Right side plate of a drawout breaker's fixed cradle; 3,000 a year, indoors, −5 to 40 °C. It carries half the breaker's estimated 38 kg, drawn out 270 mm.

Outer face x = 165 from the middle. Positions are y/z from cradle front and floor:
- Back: M8, z 66, 275; panel: M8, z 37, 325; all at x 176.5, seat y = 331
- Top: M5, 80/406, 110/406, 257/406
- Foot and pan: M6, 62/23, 93/21, 302/15
- Guides: M6, y 21, 122, 316; 6 mm dowel, y 9; each at z 87 and 185
- Shaft bush: 18 mm, 119/23
- Travel stop: M8, 234/163
- Shutter: M8, 256/300; M6, 172/242
- Interlock cam: M5, 80/261.5; 5 mm dowel, 55/261.5
- Earth screw: M8, 219/33, for the panel's earth bar only; earth contact round it, inner face, held by two M6 × 12 weld studs, 238/35 and 274/35, welded to this plate
- Lifting grip: cup 101 × 42, 194/356.5

Crossing the plate: front plate, y 28–31, z 2–47; rail grip, y 1–13, z 101–173.

One plate holds the guides, shaft, shutter and back in line. It is 3.42 mm mild steel, laser-cut and bent, which needs no large press tool at 3,000 a year.

The drawn-out breaker puts 38 × 9.81 / 2 = 186 N on this side. That acts in the plane of a plate 417 mm high, where it is stiff.

Two flanges turn outward at the rear, at z 11 to 81 and 242 to 338, and take both the back's bolts and the panel's. Between the flanges the web runs on to y = 331 and meets the back there.

The front edge is cut back 14 mm from z 99 to 175, which clears the rail grip by 1 mm behind and 2 mm above and below. Below z 53.5 the plate starts 0.2 mm behind the front plate.

Powder coat covers it, but seats and earth faces are masked, since paint would insulate the earth joint.

The model, in FreeCAD:

```python
"""Right side."""

import math
import FreeCAD as App
import Part
from FreeCAD import Vector

GA11 = 3.04
GA10 = 3.42
TIGHT = 0.02  # a dowel's seat is reamed so far under its size
CLEAR = {3: 3.4, 4: 4.5, 5: 5.5, 6: 6.6, 8: 9}  # clearance holes, ISO 273
HEIGHT, SIDE_X, FLANGE_X, BACK_Y = 418, 165, 187.5, 331
SIDE_IN = SIDE_X - GA10
TOP_Y1 = 288
TOP_SCREWS = [(80, 406), (110, 406), (257, 406)]
REAR_FLANGES = [(11, 81), (242, 338)]
FLANGE_HOLE_X, BACK_BOLT_Z, PANEL_HOLE_Z = 176.5, (66, 275), (37, 325)
LIFT_GRIP_AT = (194, 356.5)
FOOT_SCREWS = [(62, 23), (93, 21), (302, 15)]
EARTH_AT = (219, 33)
FRONT_Y = 28
PAN_Y0 = FRONT_Y + GA11
GUIDE_Z, GUIDE_PITCH, GUIDE_SCREW_Y, GUIDE_DOWEL_Y = 136, 98, (21, 122, 316), 9
STOP_BOLT_AT = (234, 163)
CROSS_SHAFT = (119, 23)
SHUTTER_PIVOT, SHUTTER_ANCHOR = (256, 300), (172, 242)
INTERLOCK_SCREW = (80, 261.5)
INTERLOCK_DOWEL = (55, 261.5)


def outline(*corners):
    """A polygon; a third number rounds that corner."""
    points = [Vector(c[0], c[1], 0) for c in corners]
    bends = []
    for i, (p, corner) in enumerate(zip(points, corners)):
        if len(corner) < 3 or not corner[2]:
            bends.append([p])
            continue
        r = corner[2]
        before = (points[i - 1] - p).normalize()
        after = (points[(i + 1) % len(points)] - p).normalize()
        half = before.getAngle(after) / 2
        reach = r / math.tan(half)
        middle = p + (before + after).normalize() * (r / math.sin(half) - r)
        bends.append([p + before * reach, middle, p + after * reach])
    edges = []
    for bend, following in zip(bends, bends[1:] + bends[:1]):
        if len(bend) == 3:
            edges.append(Part.Arc(*bend).toShape())
        edges.append(Part.LineSegment(bend[-1], following[0]).toShape())
    return Part.Face(Part.Wire(edges))


def window(centre, width, height, r=0):
    u0, u1 = centre[0] - width / 2, centre[0] + width / 2
    v0, v1 = centre[1] - height / 2, centre[1] + height / 2
    return outline((u0, v0, r), (u1, v0, r), (u1, v1, r), (u0, v1, r))


def slot(a, b, width):
    a, b = Vector(a[0], a[1], 0), Vector(b[0], b[1], 0)
    along = (b - a).normalize() * (width / 2)
    across = Vector(-along.y, along.x, 0)
    return Part.Face(Part.Wire([
        Part.LineSegment(a - across, b - across).toShape(),
        Part.Arc(b - across, b + along, b + across).toShape(),
        Part.LineSegment(b + across, a + across).toShape(),
        Part.Arc(a + across, a - along, a - across).toShape()]))


def through_side(face):
    """Stands a face drawn in (y, z) on the side's inner face and extrudes it through the sheet."""
    face.Placement = App.Placement(Vector(SIDE_IN, 0, 0), App.Rotation(Vector(1, 1, 1), 120))
    return face.extrude(Vector(GA10, 0, 0))


bend, relief = BACK_Y - 2 * GA10, BACK_Y - 10
(a, b), (c, d) = REAR_FLANGES
side = through_side(outline(
    (PAN_Y0 + 0.2, 1), (relief, 1, 2), (relief, a), (bend, a), (bend, b), (relief, b), (relief, b + 5), (BACK_Y, b + 5, 3),
    (BACK_Y, c - 12, 4), (relief, c - 5), (relief, c), (bend, c), (bend, d), (TOP_Y1, d, 3), (TOP_Y1, HEIGHT, 6),
    (24, HEIGHT, 5), (0, 391, 5), (0, 175), (14, 175, 1), (14, 99, 1), (0, 99), (0, 53.5, 2), (PAN_Y0 + 0.2, 53.5, 2)))

flanges = []
for z0, z1 in REAR_FLANGES:
    profile = outline(
        (SIDE_IN, relief), (SIDE_IN, BACK_Y, 2 * GA10), (FLANGE_X, BACK_Y),
        (FLANGE_X, BACK_Y - GA10), (SIDE_X, BACK_Y - GA10, GA10), (SIDE_X, relief))
    profile.translate(Vector(0, 0, z0))
    flanges.append(profile.extrude(Vector(0, 0, z1 - z0)))
side = side.multiFuse(flanges).removeSplitter()

flange_corners = [e for e in side.Edges
                  if abs(e.CenterOfMass.x - FLANGE_X) < 1e-5 and abs(e.Length - GA10) < 1e-5]
side = side.makeFillet(3, flange_corners)

cuts = []
for size, heights in ((CLEAR[8], BACK_BOLT_Z + PANEL_HOLE_Z), (7, (300,))):
    for z in heights:
        cuts.append(Part.makeCylinder(size / 2, BACK_Y - relief, Vector(FLANGE_HOLE_X, relief, z), Vector(0, 1, 0)))

for face in (
        window(LIFT_GRIP_AT, 101.4, 42.4, 2),
        outline((61, 201, 3), (110, 201, 9), (110, 239, 11), (79, 239, 3), (79, 225, 2), (61, 225, 3)),  # windows for a cable interlock
        outline((106, 260, 2), (126, 239, 2), (155, 265, 13), (135, 286, 13)),
        slot((208, 259), (215, 248), 5), slot((67, 381), (67, 389), 5)):
    cuts.append(through_side(face))

guide_z = [GUIDE_Z + s * GUIDE_PITCH / 2 for s in (-1, 1)]
for size, centres in (
        (CLEAR[5], [*TOP_SCREWS, INTERLOCK_SCREW]),
        (CLEAR[6], [*FOOT_SCREWS, SHUTTER_ANCHOR, *[(y, z) for y in GUIDE_SCREW_Y for z in guide_z]]),
        (CLEAR[8], [SHUTTER_PIVOT, STOP_BOLT_AT, EARTH_AT]), (18, [CROSS_SHAFT]),
        (6, [(GUIDE_DOWEL_Y, z) for z in guide_z]), (5 - TIGHT, [INTERLOCK_DOWEL]),
        (4, [(69, 277), (69, 237), (161, 258), (161, 226)])):
    for y, z in centres:
        cuts.append(Part.makeCylinder(size / 2, GA10, Vector(SIDE_IN, y, z), Vector(1, 0, 0)))

result = side.cut(cuts)
Part.show(result)
```
